This toy aircraft's cockpit seats a 100 g figure, 40 tall sitting and 30 wide. Datum: floor at the toy's centre, x across, y to the nose, z up, mm. It is trapped between ribs at z 25 and a deck, z 40.5 to 42, with an opening 62.6 × 92.6, corner radius 12.3, centred on y 5; the roof is at z 102. Sockets of 3.4 bore run from z 31 to 8.5 at (±35.5, 6). Wheels centred at (±21.5, ±28) each hang in four sprung pawls, which a 90 N pull must not spread. Behind each pawl a shaft, z 14.5 to 7.7, lies 2.9 to 4.1 from the wheel's centre in y and 7.9 to 11.8 in x. Cabin hooks, which no squeeze may free, pass deck slots at (±33, −53.5), (±44, 27.5) and (±42, 39), leaving 1.5 × 7.6 free on their inner side. 30,000 a year.

One PP moulding can be seat and lock together, since it is held between deck and ribs anyway.

The tub is 62 × 92 mm with 1.2 mm walls. Its flange meets the deck's underside and its floor sits on the ribs. The seat is 40 mm wide at z 35, which leaves 67 mm under the roof. Seat, backrest, steering column and dashboard are hollow from below, so they cool like the walls.

Sixteen prongs, 1 mm thick, fill the 1.2 mm shafts and back up the pawls with 0.2 mm of slack. Two pins reach down to z 10. They enter their sockets 21 mm before the tub seats, while the prongs are still above their shafts. Turned round, the pins would pass beside their sockets, but the tub would stand 10 mm off the deck's opening and keep the deck from closing, so it fits one way round only.

Six ribbed tabs carry teeth 1.2 mm thick into the free part of the deck's slots, 0.2 mm behind the hooks.

The model, in CadQuery:

```python
"""Cabin interior."""

import math
import cadquery as cq

WALL = 1.5
CABIN_WALL = 1.2  # windscreen and interior
DRAFT = 1
RIB, RIB_DRAFT = 1.1, 0.5
PLAY, LEAD_IN = 0.1, 0.3
GAP = 0.3  # between mouldings that nest in each other
BELLY = 7
DECK = 42
CORNERS = [(-1, -1), (1, -1), (1, 1), (-1, 1)]
TRACK, WHEELBASE = 43, 56
SEAT_MOUTH = 5.8
PAWL_TIP = BELLY + 1
PRONG_X, PRONG_WIDTH, PRONG_THICK = 9.6, 3.2, 1
PRONG_PLAY = (0.15, 0.05)  # to the pawl and to the cheek behind it
PIN_D = 2.9
CABIN_FOOT = [(0, -68), (15, -66.5), (29, -59), (39, -42), (43.5, -15), (44.5, 10), (44, 32), (41.5, 54), (33, 67.5), (19, 72), (0, 72.5)]
CABIN_TOP = [(0, -14), (6, -13.5), (12, -12), (17, -7), (20, 2), (21, 12), (20.5, 22), (19, 31), (15, 38), (8, 41), (0, 41.5)]
CABIN_FLANK = [(0, 0), (0.2, 0.025), (0.43, 0.11), (0.66, 0.26), (0.86, 0.48), (0.965, 0.73), (1, 1)]
ROOF = 104
SCREEN_INSET = WALL + GAP  # under a child's weight the roof closes this gap and bears on the windscreen
FRAME_HOOKS, SCREEN_HOOKS = [(33, -53.5), (44, 27.5)], [(42, 39)]
HOOK_WIDTH = 7
HOOK_PROUD = 0.2
HOOK_BARB = 1.3
HOOK_SLOT = WALL + HOOK_BARB + GAP
TUB_Y, TUB_SIZE, TUB_R, TUB_DRAFT = 5, (62, 92), 12, 3
FLOOR, COAMING, FLANGE = 25, DECK + 2, 2.5
COAMING_LEAD_IN = (0.4, 1.5)
GUIDE_X, GUIDE_Y, GUIDE_FOOT, EAR_D = 35.5, 6, BELLY + 3, 8  # the tub's two pins
CUSHION = [(FLOOR, -15, 15, 42), (35, -14, 14, 40)]  # z, from y, to y, width
BACKREST = [(FLOOR, -24, -6, 44), (74, -22, -14, 32)]
DASHBOARD = [(FLOOR, 33, 46, 42), (55, 36, 45, 38)]
COLUMN = [(FLOOR, 21, 40, 11), (48, 25, 40, 8)]
HUMP_R, HUMP_EDGE_R, FLOOR_R = 3.2, 2.8, 2.3
DIALS, DIAL_PITCH, DIAL_D = 3, 10, 5.5
LOCK_LENGTH, LOCK_GAP, LOCK_RIB = 30, 0.2, 3
WHEELS = [(sx * TRACK / 2, sy * WHEELBASE / 2) for sx, sy in CORNERS]
GUIDES = [(-GUIDE_X, GUIDE_Y), (GUIDE_X, GUIDE_Y)]


def whole(half):
    """A half outline and its mirror image, as one loop of points."""
    return [cq.Vector(x, y, 0) for x, y in half + [(-x, y) for x, y in half[-2:0:-1]]]


def loop(points, like):
    """A closed spline through the points, paced like another loop."""
    knots = [0.0]
    for a, b in zip(like, like[1:] + like[:1]):
        knots.append(knots[-1] + (b - a).Length)
    start = (points[1] - points[-1]) * (1 / (2 * knots[1]))
    return cq.Edge.makeSpline(points + points[:1], [start, start], parameters=knots, scale=False)


def headings(points):
    """The direction of a loop at each of its points."""
    return [((b - p).normalized() + (p - a).normalized()).normalized() for a, p, b in zip(points[-1:] + points, points, points[1:] + points[:1])]


def cabin_foot(inset):
    """The foot of the cabin's wall; inset moves the wall's skin inward, square to itself."""
    top, foot = whole(CABIN_TOP), whole(CABIN_FOOT)
    out, up = CABIN_FLANK[-2]
    before = [a + (b - a) * out + cq.Vector(0, 0, ROOF + (DECK - ROOF) * up) for a, b in zip(top, foot)]
    row = [p + cq.Vector(0, 0, DECK) for p in foot]
    points = []
    for a, p, along in zip(before, row, headings(row)):
        climb = (p - a).normalized()
        moved = p - climb.cross(along).normalized() * inset
        points.append(moved + climb * ((DECK - moved.z) / climb.z))
    return loop(points, foot)


def nearest(edge, point):
    """Where along an edge, from 0 to 1, it is nearest to a point."""
    def distance(t):
        return (edge.positionAt(t) - point).Length

    step = 1 / 200
    t = min((k * step for k in range(200)), key=distance)
    while step > 1e-8:
        t = min((t, t - step, t + step), key=distance)
        step /= 2
    return t


def hook_places(points, inset):
    """The places in plan on the foot of the cabin's wall that are nearest to these points, on both sides, with x pointing outward."""
    foot = cabin_foot(inset)
    places = []
    for x, y in points:
        for side in (1, -1):
            t = nearest(foot, cq.Vector(side * x, y, DECK))
            point = foot.positionAt(t)
            out = foot.tangentAt(t).cross(cq.Vector(0, 0, 1))
            if out.x * side < 0:
                out = out * -1
            places.append(cq.Location(cq.Plane(origin=(point.x, point.y, 0), xDir=out, normal=(0, 0, 1))))
    return places


HOOKS = hook_places(FRAME_HOOKS, 0) + hook_places(SCREEN_HOOKS, SCREEN_INSET)


def beside_hooks(outward):
    """Places in plan at a distance outward from each of the cabin's hooks."""
    return [place * cq.Location((outward, 0, 0)) for place in HOOKS]


def rounded_rectangle(width, height, radius):
    return cq.Sketch().rect(width, height).vertices().fillet(radius)


def tub_outline(grow):
    """The tub's outline where it passes through the deck, grown all round."""
    width, length = (size + 2 * grow for size in TUB_SIZE)
    return rounded_rectangle(width, length, TUB_R + grow).moved(cq.Location((0, TUB_Y, 0)))


def pin(foot):
    """A locating pin that hangs from the level of the deck's underside."""
    return (
        cq.Workplane("XY", origin=(0, 0, foot))
        .circle(PIN_D / 2)
        .extrude(DECK - WALL - foot, taper=-RIB_DRAFT)
        .faces("<Z").edges().chamfer(0.5)
    )


def hump(rows, inset):
    """A tapered, round-topped block that stands on the cabin's floor; with an inset, its hollow."""
    outlines = [
        rounded_rectangle(width - 2 * inset, y1 - y0 - 2 * inset, HUMP_R - inset)
        .moved(cq.Location((0, (y0 + y1) / 2, z if z == FLOOR else z - inset)))
        for z, y0, y1, width in rows
    ]
    return (
        cq.Workplane("XY")
        .placeSketch(*outlines)
        .loft()
        .faces(">Z").edges().fillet(HUMP_EDGE_R - inset)
    )


def furniture(inset):
    return [hump(rows, inset) for rows in (CUSHION, BACKREST, COLUMN, DASHBOARD)]


def tub(inset):
    """The cockpit's tub, full size where it passes through the deck, with a lead-in above; with an inset, the room in it."""
    shoulder = DECK - WALL
    mouth = tub_outline(-inset)
    body = (
        cq.Workplane("XY", origin=(0, 0, shoulder))
        .placeSketch(mouth)
        .extrude(FLOOR + inset - shoulder, taper=TUB_DRAFT)
        .faces("<Z").edges().fillet(FLOOR_R - inset)
    )
    upper = cq.Workplane("XY", origin=(0, 0, shoulder)).placeSketch(mouth)
    if inset:
        return body.union(upper.extrude(COAMING - shoulder, taper=-DRAFT))
    lead, height = COAMING_LEAD_IN
    slope = math.tan(math.radians(DRAFT))
    straight = COAMING - height - shoulder
    lead_in = (
        cq.Workplane("XY", origin=(0, 0, COAMING - height))
        .placeSketch(tub_outline(-straight * slope))
        .extrude(height, taper=math.degrees(math.atan(lead / height + slope)))
    )
    return body.union(upper.extrude(straight, taper=DRAFT)).union(lead_in)


def lock_tooth():
    """A tooth that rises into the deck's slot behind a hook, so that a push on the hook goes straight into the deck; x points outward."""
    near, far = HOOK_PROUD - WALL - LOCK_GAP, HOOK_PROUD - HOOK_SLOT + 2 * PLAY
    return (
        cq.Workplane("XY", origin=((near + far) / 2, 0, DECK - WALL))
        .rect(near - far, HOOK_WIDTH - 2 * GAP)
        .extrude(WALL - PLAY - 2 * LEAD_IN)
        .faces(">Z").wires().toPending()
        .extrude(2 * LEAD_IN, taper=math.degrees(math.atan(1 / 2)))
    )


def prong():
    """A blade that fills the shaft behind one of the wheels' pawls, so that a pull on the wheel can't open it."""
    height = DECK - WALL - PAWL_TIP
    spread = 2 * height * math.tan(math.radians(RIB_DRAFT))
    return (
        cq.Workplane("XY", origin=(0, 0, DECK - WALL))
        .rect(PRONG_WIDTH + spread, PRONG_THICK + spread)
        .extrude(-height, taper=RIB_DRAFT)
        .faces("<Z").edges().chamfer(0.2)
    )


def copies(part, places):
    """The part at each of these places."""
    shape = part.val()
    return cq.Workplane("XY").pushPoints(places).eachpoint(lambda place: shape.moved(place))


def underside():
    return cq.Workplane("XY", origin=(0, 0, DECK - WALL))


interior = (
    tub(0)
    .union(underside().placeSketch(tub_outline(FLANGE)).extrude(-CABIN_WALL, taper=DRAFT))
    .union(
        underside()
        .pushPoints([(0, GUIDE_Y)])
        .slot2D(2 * GUIDE_X + EAR_D, EAR_D)
        .extrude(-CABIN_WALL, taper=DRAFT)
    )
)

# A ribbed tab with a tooth stands behind each of the cabin's hooks, so that a squeeze can't undo them
tabs = (
    underside()
    .pushPoints(beside_hooks(HOOK_PROUD - WALL - LOCK_GAP - LOCK_LENGTH / 2))
    .rect(LOCK_LENGTH, HOOK_WIDTH)
    .extrude(-CABIN_WALL, taper=DRAFT)
)
ribs = (
    underside()
    .pushPoints(beside_hooks(-WALL - LOCK_LENGTH / 2))
    .rect(LOCK_LENGTH - 1, RIB)
    .extrude(-CABIN_WALL - LOCK_RIB, taper=RIB_DRAFT)
)
interior = interior.union(tabs).union(ribs).union(copies(lock_tooth(), beside_hooks(0)))

# Two long pins find their sockets in the lower shell before the prongs enter their shafts
interior = interior.union(copies(pin(GUIDE_FOOT), GUIDES))
prong_y = (SEAT_MOUTH + 2 * PRONG_PLAY[0] + PRONG_THICK) / 2
prongs = [(x + sx * PRONG_X, y + sy * prong_y) for x, y in WHEELS for sx, sy in CORNERS]
interior = interior.union(copies(prong(), prongs))

interior = interior.cut(tub(CABIN_WALL))
interior = interior.faces(">Z").edges().fillet(LEAD_IN)
for block in furniture(0):
    interior = interior.union(block)
for hollow in furniture(CABIN_WALL):
    interior = interior.cut(hollow)

z, y0, y1, _ = DASHBOARD[-1]
dials = (
    cq.Workplane("XY", origin=(0, (y0 + y1) / 2, z - 0.5))
    .rarray(DIAL_PITCH, 1, DIALS, 1)
    .circle(DIAL_D / 2)
    .circle(DIAL_D / 2 - 1)
    .extrude(1.2)
)
result = interior.union(dials)
```
